This cover closes the underside of an outdoor RC servo and keeps out mud and splashes; 20,000 are needed a year. Taking x from the case's middle toward the output and z from the cover's underside, it meets a 64 x 30 mm metal case at z = 5.8. The case's eight-sided opening runs from x = -26.6 to 30.4, is 26.8 mm wide, has corner flats on |x| + |y| = 36 and is clear for 4.3 mm above the joint. Four 2.5 mm screws with 5.3 mm heads enter from below at x = ±28.4, y = ±11.4 and pull 250 N each. A circuit board, underside at z = 5.0, needs support near its free end at x = 22. Its other end is fixed to a 24.4 mm motor at x = -13.65, whose end is at z = 6.2. A cable grommet fills the middle of the output end.

The cover must seal between four corner screws, so it has to be stiff along its edge. I mould it in PA6-GF30 with a 1.6 mm floor, parting at the top face. A locating lip 4 mm tall follows the case opening with 0.1 mm of play and acts as a beam between the screws. It is left off for 10 mm at both ends, where motor and grommet need the room. Outside it runs a groove 0.58 mm deep for a 0.8 mm ring, which is squeezed 0.22 mm.

Each screw head bears on a ledge with a 3.5 mm pocket for its own O-ring. That leaves about 12 mm² under the head, or 20 MPa at 250 N.

Two posts at x = 20 touch the board. A third, at x = -23 under the motor, stops 0.4 mm short, so the cover cannot clamp board and motor. The thick wall at the motor end is cored out from below.

The model, in build123d:

```python
"""Bottom cover."""

import math
from build123d import *

LENGTH, WIDTH = 64, 30
COVER_H = 5.8
CORNER_R = 0.5
DRAFT = 0.6
WALL, INNER_R = 1.6, 0.6
SCREW_X, SCREW_Y = 28.4, 11.4
SCREW_PLACES = [(sx * SCREW_X, sy * SCREW_Y) for sx in (-1, 1) for sy in (-1, 1)]
ROOM_X, ROOM_Y = LENGTH / 2 - WALL, WIDTH / 2 - WALL
ROOM_FIN_X = -26.6
ROOM_CUT, ROOM_R = 36, 3  # the corner flats lie on x + y = ROOM_CUT
LIP_W = 1
LIP_PLAY = 0.1
LEAD_IN = 0.3
SEAL_W = 1.05
SEAL_DEPTH = 0.58
SEAL_R = 0.25
NOTCH_L, NOTCH_W, NOTCH_H = 6, 5.8, 1.8
HEAD_BORE, HEAD_Z = 5.5, 3.3
RING_BORE, RING_DEPTH = 3.5, 0.75
COVER_LIP_H = 4  # the tall lip is the beam that keeps the seal squeezed between the screws
LIP_GAP_W = 10  # the lip is left off at both ends, for motor and grommet
POST_D, POST_PLACES = 2.4, [(20, -8), (20, 8)]  # under the board's free end
MOTOR_POST_X, POST_GAP = -23, 0.4  # the post under the motor ends short of the board, so the cover never clamps the two
MOTOR_Z = 33.2  # the motor's front face; its other end faces the cover
MOTOR_L = 27
BOARD_TOP_Z, BOARD_T = MOTOR_Z - MOTOR_L, 1.2  # the board lies against the motor's end cap, centred on its rear boss
BOARD_Z = BOARD_TOP_Z - BOARD_T
CASE_SCREW_D = 2.5
UP = (Align.CENTER, Align.CENTER, Align.MIN)


def level(z):
    return Plane.XY.offset(z)


def room_corners(start, inset=0):
    """Corners of an eight-sided room that runs from x = start to the output end, anticlockwise."""
    x0, x1, y, cut = start + inset, ROOM_X - inset, ROOM_Y - inset, ROOM_CUT - inset * math.sqrt(2)
    front = [(x0, -cut - x0), (y - cut, -y), (cut - y, -y), (x1, x1 - cut)]
    return front + [(px, -py) for px, py in reversed(front)]


def room(start, z, inset=0):
    with BuildSketch(level(z)) as outline:
        Polygon(*room_corners(start, inset), align=None)
        fillet(outline.vertices(), ROOM_R - inset)
    return outline.sketch


def hollow(outline, depth, taper=0):
    """A pocket with rounded corners at its floor; a negative depth goes down."""
    with BuildPart() as pocket:
        extrude(outline, depth, taper=taper)
        fillet(pocket.edges().group_by(Axis.Z)[-1 if depth > 0 else 0], INNER_R)
    return pocket.part


def lip(start, z, height, taper=0):
    """A locating lip with its lead-in."""
    with BuildPart() as ring:
        extrude(room(start, z, LIP_PLAY), height, taper=taper)
        chamfer(ring.edges().group_by(Axis.Z)[-1], LEAD_IN)
        extrude(room(start, z, LIP_PLAY + LIP_W), height, taper=-taper, mode=Mode.SUBTRACT)
    return ring.part


def seal_groove(start, z, depth):
    with BuildPart() as groove:
        extrude(room(start, z, LIP_PLAY - SEAL_W), depth)
        extrude(room(start, z, LIP_PLAY), depth, mode=Mode.SUBTRACT)
        fillet(groove.edges().group_by(Axis.Z)[-1 if depth > 0 else 0], SEAL_R)
    return groove.part


inside = LIP_PLAY + LIP_W
with BuildPart() as cover:
    with BuildSketch(level(COVER_H)):
        RectangleRounded(LENGTH, WIDTH, CORNER_R)
    extrude(amount=-COVER_H, taper=DRAFT)
    # Corner notches
    with BuildSketch(level(NOTCH_H)):
        with GridLocations(LENGTH, WIDTH, 2, 2):
            RectangleRounded(2 * NOTCH_L, 2 * NOTCH_W, CORNER_R)
    extrude(amount=-NOTCH_H, mode=Mode.SUBTRACT)
    # Tray, which steps round the notches
    ledge = NOTCH_H + WALL
    extrude(room(ROOM_FIN_X, COVER_H, inside), ledge - COVER_H, mode=Mode.SUBTRACT)
    with BuildSketch(level(ledge), mode=Mode.PRIVATE) as tray:
        add(room(ROOM_FIN_X, 0, inside))
        with GridLocations(LENGTH, WIDTH, 2, 2):
            RectangleRounded(2 * (NOTCH_L + WALL), 2 * (NOTCH_W + WALL), CORNER_R + WALL, mode=Mode.SUBTRACT)
    add(hollow(tray.sketch, WALL - ledge), mode=Mode.SUBTRACT)
    # Lip, open at both ends, and the seal's groove
    add(lip(ROOM_FIN_X, COVER_H, COVER_LIP_H, DRAFT))
    with BuildSketch(level(COVER_H)):
        Rectangle(LENGTH, LIP_GAP_W)
    extrude(amount=COVER_LIP_H, taper=-3, mode=Mode.SUBTRACT)
    add(seal_groove(ROOM_FIN_X, COVER_H, -SEAL_DEPTH), mode=Mode.SUBTRACT)
    # The thick wall at the motor end is cored out from below
    with BuildSketch():
        with Locations(((ROOM_FIN_X + inside - LENGTH / 2) / 2, 0)):
            RectangleRounded(LENGTH / 2 + ROOM_FIN_X + inside - 2 * WALL, WIDTH - 2 * (NOTCH_W + WALL), 1)
    extrude(amount=COVER_H - SEAL_DEPTH - WALL, taper=2, mode=Mode.SUBTRACT)
    # Posts under the board
    for places, top in ((POST_PLACES, BOARD_Z), ([(MOTOR_POST_X, 0)], BOARD_Z - POST_GAP)):
        with BuildSketch(level(WALL)):
            with Locations(*places):
                Circle(POST_D / 2)
        extrude(amount=top - WALL, taper=1)
    # Screw holes with seats for head and O-ring
    with Locations(*SCREW_PLACES):
        Cylinder(HEAD_BORE / 2, HEAD_Z, align=UP, mode=Mode.SUBTRACT)
        Cylinder(RING_BORE / 2, HEAD_Z + RING_DEPTH, align=UP, mode=Mode.SUBTRACT)
        Cylinder(CASE_SCREW_D / 2 + 0.1, COVER_H, align=UP, mode=Mode.SUBTRACT)

result = cover.part
```
